Two flanges, one toward the elbow and one toward the wrist, are held apart by this part of a robot's forearm. Each flange has a plug of 68.9 mm, 20 mm long, which is bonded inside; the shoulders on which the ends rest are 243.7 mm apart. From each plug a 3 mm dowel sticks out to 35.9 mm from the axis, 15 mm in from the end. The two dowels must end up in line, since they set the wrist axis parallel to the elbow's. Four wires run inside, and a cable is strapped on outside. The neighbouring ports are 76 mm across and should look continuous with it. Bending reaches 207 N·m at the elbow's peak torque. Yearly need: 2,000.

Drawn 6061 tube of 76.2 mm outside matches the 76 mm ports without turning the outside. Its bore is 66.7 mm, so the wall is 4.75 mm.

Each end is faced and bored to 69 mm over 21 mm. That leaves the adhesive its gap and 1 mm of room behind the plug. At this thinner section 207 N·m gives about 207,000 / 14,200 = 15 MPa.

The dowels must line up over the whole length. Two separate slots could be cut at slightly different angles, so one keyway, 3.04 mm wide, is broached from end to end in a single stroke. Its floor lies 36.2 mm from the axis, 0.3 mm beyond the dowels, and leaves 1.9 mm of wall. The keyway stays hidden inside, and the outside is painted.

The model, in OpenSCAD:

```openscad
// Forearm tube. One keyway takes the dowels of both end flanges, and sets the first wrist axis parallel to the elbow's

$fn = 192;
eps = 0.01;

FOREARM = 376;
EDGE = 0.4;  // lead-in chamfer on turned edges
SLIP = 0.04;  // play of a dowel in the keyway, added to the keyway's width
DOWEL = 3;  // clocks each bonded tube end

PORT = 48.5;
BEND_END = 73;  // from the elbow's axis to the rim of the bend that carries this tube
FOREARM_TUBE_D = 76.2;
FOREARM_TUBE_BORE = 66.7;
FOREARM_TUBE_SEAT = 69;
FOREARM_PLUG = 20;
FOREARM_GAP = 5.4;  // under the band at each end of the tube
FOREARM_TUBE = FOREARM - PORT - BEND_END - 2 * FOREARM_GAP;
FOREARM_KEYWAY = 36.2;

module cut_keyway(width, floor, start, end) {
    translate([0, -width / 2, start - eps])
        cube([floor, width, end - start + 2 * eps]);
}

// Half section of the tube, with its square outer corners chamfered.
module forearm_tube_profile() {
    seat = FOREARM_PLUG + 1;
    outside = FOREARM_TUBE_D / 2;
    seat_r = FOREARM_TUBE_SEAT / 2;
    bore = FOREARM_TUBE_BORE / 2;
    polygon([
        [outside - EDGE, 0],
        [outside, EDGE],
        [outside, FOREARM_TUBE - EDGE],
        [outside - EDGE, FOREARM_TUBE],
        [seat_r + EDGE, FOREARM_TUBE],
        [seat_r, FOREARM_TUBE - EDGE],
        [seat_r, FOREARM_TUBE - seat],
        [bore + EDGE, FOREARM_TUBE - seat],
        [bore, FOREARM_TUBE - seat - EDGE],
        [bore, seat + EDGE],
        [bore + EDGE, seat],
        [seat_r, seat],
        [seat_r, EDGE],
        [seat_r + EDGE, 0]
    ]);
}

difference() {
    rotate_extrude() forearm_tube_profile();
    cut_keyway(DOWEL + SLIP, FOREARM_KEYWAY, 0, FOREARM_TUBE);
}
```
